The column of a service robot needs a cap that ties its uprights together and carries the neck. Origin: neck axis, at the uprights' top. All positions are x, y in mm.

- Uprights: M8 threads at (±78, ±75), 5 mm dowel holes at (±78, ±88); rear face at y = 95.
- Lift screws at (±52, 122): bearings of 28 × 8 mm that must float 2 mm upward; 10 mm shaft ends pass on up.
- Neck housing from below: 40 mm spigot, four M4 screws on 52 mm.
- Pan motor from below at (54, 0): 12 mm boss, four M3 on 28 mm.
- Neck cover: M4 at (±45, ±75).
- Lift stops: M4 studs at (±83, 134), each pushed up with 1,000 N.
- Head stop: a 7 mm screw head circles above at 25 mm radius, at −x when the head looks ahead. It must stop just past 60° each way.

So many units share this cap that their positions matter more than its strength. One 10 mm plate of 6061-T6, milled and drilled from a single datum, keeps neck, motor and lift screws in line. It measures 190 × 244 mm and reaches 50 mm behind the column to cover screws and stops.

The stops load it most. They push it up, off the uprights, so only the M8 screws hold it, 59 mm in front of the stops. Half the width, less a 9 mm and a 4 mm hole on that line, leaves 82 mm: 1,000 N gives 59,000 / (82 × 10² / 6) = 43 MPa, under a fifth of the 240 MPa at which 6061-T6 yields.

The screws' bearings sit in 28 mm bores, 8 mm deep from below. Mounted 2 mm low, they can slide up as a screw grows warm. A 13 mm hole passes the shaft end.

Dowels fix the uprights once the rails are parallel, and M8 screws hold them. Two 5 mm holes at 27 mm radius, 104° either side of +x, take the pins that stop the head about 3° past its range.

The part in OpenSCAD (millimetres):

```openscad
// Top plate.

$fn = 96;
eps = 0.01;

PLATE = 10;
WIDTH = 190;
DEPTH = 244;
CENTRE_Y = 23;
CORNER_R = 8;
UPRIGHT_Y = 75;
UPRIGHT_SCREW_X = 78;
SCREW_X = 52;
SCREW_Y = 122;
LIFT_BEARING = [12, 28, 8];
DOWEL_D = 5;
DOWEL_Y = 13;
NECK_D = 40;
HOUSING_CIRCLE = 52;
MODULE = 1;
GEAR_TEETH = 90;
PINION_TEETH = 18;
GEAR_CENTRES = MODULE * (GEAR_TEETH + PINION_TEETH) / 2;
GEARMOTOR_BOSS_D = 12;
GEARMOTOR_HOLES = 28;
PAN_STOP_CIRCLE = 54;
PAN_STOP_ANGLE = 104;
M3_CLEAR = 3.4;
M8_CLEAR = 9;
M4_TAP = 4;

function circle_of(d, count, start = 0) =
    [for (k = [0 : count - 1])
        let (a = start + 360 * k / count)
        [d / 2 * cos(a), d / 2 * sin(a)]];

function corners_of(width, depth) =
    [for (i = [-1, 1], j = [-1, 1]) [i * width / 2, j * depth / 2]];

DISH_POSTS = corners_of(90, 150);
UPRIGHT_SPOTS = corners_of(2 * UPRIGHT_SCREW_X, 2 * UPRIGHT_Y);
DOWEL_SPOTS = corners_of(2 * UPRIGHT_SCREW_X, 2 * (UPRIGHT_Y + DOWEL_Y)); // reamed with the rails set parallel
// diameter and depth of each step, from the underside
TAIL_SEAT = [
    [LIFT_BEARING[1] - 4, LIFT_BEARING[2] + 0.5],
    [LIFT_BEARING[1], LIFT_BEARING[2]],
    [13, PLATE + eps]
];
SCREW_SPOTS = [[SCREW_X, SCREW_Y], [-SCREW_X, SCREW_Y]];
BUFFER_SPOTS = [[83, 134], [-83, 134]];
PAN_STOPS = [for (s = [-1, 1]) circle_of(PAN_STOP_CIRCLE, 1, s * PAN_STOP_ANGLE)[0]]; // a screw head under the gear meets these, 3 degrees past the range

// Holes that open on the underside and reach up to z = depth.
module drill(spots, d, depth = PLATE + eps) {
    for (p = spots)
        translate([p[0], p[1], -eps])
            cylinder(d = d, h = depth + eps);
}

module top_plate_face() {
    translate([0, CENTRE_Y])
        offset(r = CORNER_R)
            square([WIDTH - 2 * CORNER_R, DEPTH - 2 * CORNER_R], center = true);
}

difference() {
    linear_extrude(PLATE) top_plate_face();

    drill(UPRIGHT_SPOTS, M8_CLEAR);
    drill(concat(DOWEL_SPOTS, PAN_STOPS), DOWEL_D);
    for (step = TAIL_SEAT)
        drill(SCREW_SPOTS, step[0], step[1]);
    drill([[0, 0]], NECK_D);
    translate([GEAR_CENTRES, 0, 0]) {
        drill([[0, 0]], GEARMOTOR_BOSS_D);
        drill(circle_of(GEARMOTOR_HOLES, 4, 45), M3_CLEAR);
    }
    drill(concat(circle_of(HOUSING_CIRCLE, 4, 45), DISH_POSTS, BUFFER_SPOTS), M4_TAP);
}
```
